- Closes the inboard side of a driven robot wheel with a motor inside, turns with it, and carries one of its two bearings.
- Positions w run along the axle from the tyre's middle, outward positive.
- Aluminium hub: bore 152 H7, mouth at w -19, six M4 threads on a radius of 81 mm, rim diameter 172 mm.
- Bearing 40 x 12 mm, from w -23 to -11; its outer ring turns with this part.
- Shaft seal 30 x 7 mm, from w -32 to -25.
- Magnetic encoder ring, bore 50 mm, from w -16.5 to -12.5.
- Brake disc from w -32.8 to -28.7, with a hole of 40.1 mm and two flats 36.1 mm apart; it passes 6 N m.
- Room: the motor's fixed parts reach w -15.2 beyond a radius of 41 mm. The brake housing begins at w -26.5 beyond a radius of 31 mm.
- Load: 765 N at the tyre in a bump; the other bearing is centred at w 12.
- 600 a year; dusty floors.

The bearing, the seal and the hub fit must share one axis, so the part is turned from 6061-T6 bar. Spigot, bearing seat and seal seat are cut in one chucking. The bores step down from the hub side, 40, 34, 30 and 24 mm, so the tool reaches all of them and both bearing and seal press in from there.

The bearing's outer ring turns under its load and would creep in a loose seat, so the seat is 39.97 mm. In a bump it takes 765 x 12/29 = 317 N.

A 151.96 mm spigot centres the plate in the hub, and six 4.5 mm holes take the screws through a 4 mm flange. Aluminium expands with the hub and draws no field from the magnets beside it. A 50 mm boss carries the encoder ring. Flats milled 36 mm apart on the 40 mm neck drive the brake disc. The finish is black anodising.

The part in CadQuery (millimetres):

```python
"""Side plate."""

import cadquery as cq

SIDES = (-1, 1)  # the neck's two flats, toward -y and +y
CLEAR = {3: 3.4, 4: 4.5, 5: 5.5, 6: 6.6, 8: 9}  # clearance holes by thread
RIM_D = 172
HUB_BORE = 152
HUB_IN = -19
HUB_SCREW_R = 81
HUB_SCREW_COUNT = 6
BEARING_D = 40
BEARINGS_AT = (-23, 6)
SEAT_D, SPIGOT_D = BEARING_D - 0.03, HUB_BORE - 0.04  # the outer rings turn, so their seats are 40 P6
SEAL_D, SEAL_AT, NECK_D, NECK_FLATS, NECK_END, FLATS_END = 30, -32, 40, 36, -33, -27

PLATE_BORE = [(SEAT_D / 2 + 0.5, -11), (SEAT_D / 2, -11.5), (SEAT_D / 2, BEARINGS_AT[0]), (17, BEARINGS_AT[0]), (17, -24.5), (SEAL_D / 2 + 0.5, -24.5),
              (SEAL_D / 2, -25), (SEAL_D / 2, SEAL_AT), (12, SEAL_AT), (12, NECK_END)]
PLATE_OUTSIDE = [(NECK_D / 2 - 0.5, NECK_END), (NECK_D / 2, NECK_END + 0.5), (NECK_D / 2, -26), (26, -26), (29, -23), (RIM_D / 2, -23)]
PLATE_INSIDE = [(RIM_D / 2, HUB_IN), (SPIGOT_D / 2, HUB_IN), (SPIGOT_D / 2, -17), (SPIGOT_D / 2 - 0.5, -16.5), (25, -16.5), (25, -11.5), (24.5, -11)]

plate = (
    cq.Workplane("XZ")
    .polyline(PLATE_BORE + PLATE_OUTSIDE + PLATE_INSIDE)
    .close()
    .revolve(360, (0, 0, 0), (0, 1, 0))
)

# flats that drive the brake disc
flats = (
    cq.Workplane("XY", origin=(0, 0, NECK_END))
    .pushPoints([(0, s * (NECK_FLATS / 2 + 25) / 2) for s in SIDES])
    .rect(50, 25 - NECK_FLATS / 2)
    .extrude(FLATS_END - NECK_END)
)

hub_screws = (
    cq.Workplane("XY", origin=(0, 0, -23))
    .polarArray(HUB_SCREW_R, 0, 360, HUB_SCREW_COUNT)
    .circle(CLEAR[4] / 2)
    .extrude(HUB_IN + 23)
)

result = plate.cut(flats).cut(hub_screws)
```
